- Job: hang a lidar under a survey camera so that the angle between them stays as calibrated.
- Datum: the camera's underside, on its centre line, in the plane of the lidar's base; y rearward, z up.
- Camera: M4 threads at x = ±30, y = 17, and 3 mm dowel holes at x = ±38, y = 9. Its base ends at y = 27.
- Lidar: a drum 103 mm across and 72 mm long, which lies forward of the datum plane. Its axis is at z = -67. The base has a central 1/4-20 thread and two 4.1 mm dowel holes at x = ±44.45, for 4 mm pins.
- The lidar's screw is fitted from behind, with a 12 mm washer.
- Load: 0.83 kg, centred 36 mm ahead of the datum plane, with rotor vibration and landing shocks.
- Outdoors, on a drone where every gram counts.
- One for each aircraft, 60 a year.

Stiffness decides this part, since 8 N of lidar will not break it. An angle milled from solid 6061 has no joint that could creep, and two spring pins bring it back to the same place under the camera after removal. The lidar's own pins have 0.1 mm of play in its base, so a lidar that has been off the bracket can sit up to 0.13° round its axis from where it was: calibrate the angle again each time.

The flange is 84 × 26 mm and 4 mm thick, just inside the camera's rear edge. The upright face is only 3 mm thick, so two 2.5 mm ribs behind it do the stiffening. They stand the full 26 mm deep down to z = -34, where bending is greatest, and 13 mm deep from there to -78. At x = ±15 they leave room for the washer and a key between them.

The face is cut to what the lidar touches: a 40 mm stem, a 50 mm round pad, and a 100 × 12 mm bar out to the dowels. Those holes are 3.98 mm, so that the 4 mm pins press in.

The part in FreeCAD (millimetres):

```python
"""Lidar bracket. A ribbed angle: the flange is screwed and pinned under the imager, and the lidar's base lies on the face y = 0."""

import math
import FreeCAD as App
import Part
from FreeCAD import Vector

CLEAR = {2.5: 2.9, 3: 3.4, 4: 4.5}  # clearance holes
PIN_D = 3  # ISO 8752 spring pins between flange and camera
CORNER = 6.5  # inside corners that a 12 mm cutter leaves
BAR_TOP = -107
BED_H = 20
DOVE_H = 14
DOVE_DEEP = 8
IMAGER_Z = BAR_TOP + BED_H - DOVE_DEEP + DOVE_H  # its underside
LIDAR_Z = -148
LIDAR_PEGS = 88.9
LIDAR_SCREW = 6.35
LIDAR_PIN_HOLE = 3.98
ANGLE_T, ANGLE_W, ANGLE_FLANGE, ANGLE_FLANGE_T = 3, 84, 26, 4  # lidar bracket
ANGLE_STEM, ANGLE_PAD, ANGLE_BAR = 40, 50, (100, 12)
ANGLE_HOLES, ANGLE_PINS = [(30, 17), (-30, 17)], [(38, 9), (-38, 9)]
RIB_X, RIB_T, RIB_LOW, RIB_STEP, RIB_END = 15, 2.5, 13, 34, 78  # two ribs: full height as far as the step, low beyond


def sink(d, depth, origin, normal):
    """A hole down from origin, against the normal."""
    return Part.makeCylinder(d / 2, depth, origin, -normal)


def block(width, length, height, x=0):
    """A box centred on x, from y = 0 and z = 0."""
    return Part.makeBox(width, length, height, Vector(x - width / 2, 0, 0))


def round_corners(solid, corners):
    """Fillet the upright edges at the corners (x, y) and (-x, y)."""
    edges = []
    for e in solid.Edges:
        c = e.CenterOfMass
        if any(math.hypot(abs(c.x) - x, c.y - y) < 0.01 for x, y in corners):
            edges.append(e)
    return solid.makeFillet(CORNER, edges)


ANGLE_DROP = IMAGER_Z - LIDAR_Z

# drawn lying flat: y runs down from the imager, z away from the lidar
pad_r = ANGLE_PAD / 2
bar_r = ANGLE_BAR[1] / 2
bar_x = ANGLE_BAR[0] / 2 - bar_r
low, high = ANGLE_DROP - bar_r, ANGLE_DROP + bar_r
bar = Part.Face(Part.Wire([
    Part.LineSegment(Vector(-bar_x, low, 0), Vector(bar_x, low, 0)).toShape(),
    Part.Arc(Vector(bar_x, low, 0), Vector(bar_x + bar_r, ANGLE_DROP, 0), Vector(bar_x, high, 0)).toShape(),
    Part.LineSegment(Vector(bar_x, high, 0), Vector(-bar_x, high, 0)).toShape(),
    Part.Arc(Vector(-bar_x, high, 0), Vector(-bar_x - bar_r, ANGLE_DROP, 0), Vector(-bar_x, low, 0)).toShape(),
])).extrude(Vector(0, 0, ANGLE_T))
plate = block(ANGLE_W, ANGLE_FLANGE_T, ANGLE_T).multiFuse([
    block(ANGLE_STEM, ANGLE_DROP, ANGLE_T),
    Part.makeCylinder(pad_r, ANGLE_T, Vector(0, ANGLE_DROP, 0)),
    bar,
]).removeSplitter()
stem_x = ANGLE_STEM / 2
neck_x = math.sqrt(pad_r**2 - bar_r**2)
plate = round_corners(plate, [
    (stem_x, ANGLE_FLANGE_T),
    (stem_x, ANGLE_DROP - math.sqrt(pad_r**2 - stem_x**2)),
    (neck_x, low),
    (neck_x, high),
])

ribs = block(ANGLE_W, ANGLE_FLANGE_T, ANGLE_FLANGE).multiFuse(
    [block(RIB_T, RIB_END, ANGLE_FLANGE, x) for x in (-RIB_X, RIB_X)]
).removeSplitter()
ribs = round_corners(ribs, [(RIB_X - RIB_T / 2, ANGLE_FLANGE_T), (RIB_X + RIB_T / 2, ANGLE_FLANGE_T)])
ribs = ribs.cut(Part.makeBox(ANGLE_W, RIB_END, ANGLE_FLANGE, Vector(-ANGLE_W / 2, RIB_STEP, RIB_LOW)))

bracket = plate.fuse(ribs).removeSplitter()
bracket = bracket.rotated(Vector(0, 0, 0), Vector(1, 0, 0), -90)

out, up = Vector(0, 1, 0), Vector(0, 0, 1)
holes = [sink(LIDAR_SCREW + 0.35, ANGLE_T, Vector(0, ANGLE_T, -ANGLE_DROP), out)]
holes += [sink(LIDAR_PIN_HOLE, ANGLE_T, Vector(side * LIDAR_PEGS / 2, ANGLE_T, -ANGLE_DROP), out) for side in (1, -1)]
holes += [sink(CLEAR[4], ANGLE_FLANGE_T, Vector(x, y, 0), up) for x, y in ANGLE_HOLES]
holes += [sink(PIN_D, ANGLE_FLANGE_T, Vector(x, y, 0), up) for x, y in ANGLE_PINS]

result = bracket.cut(holes)
Part.show(result)
```
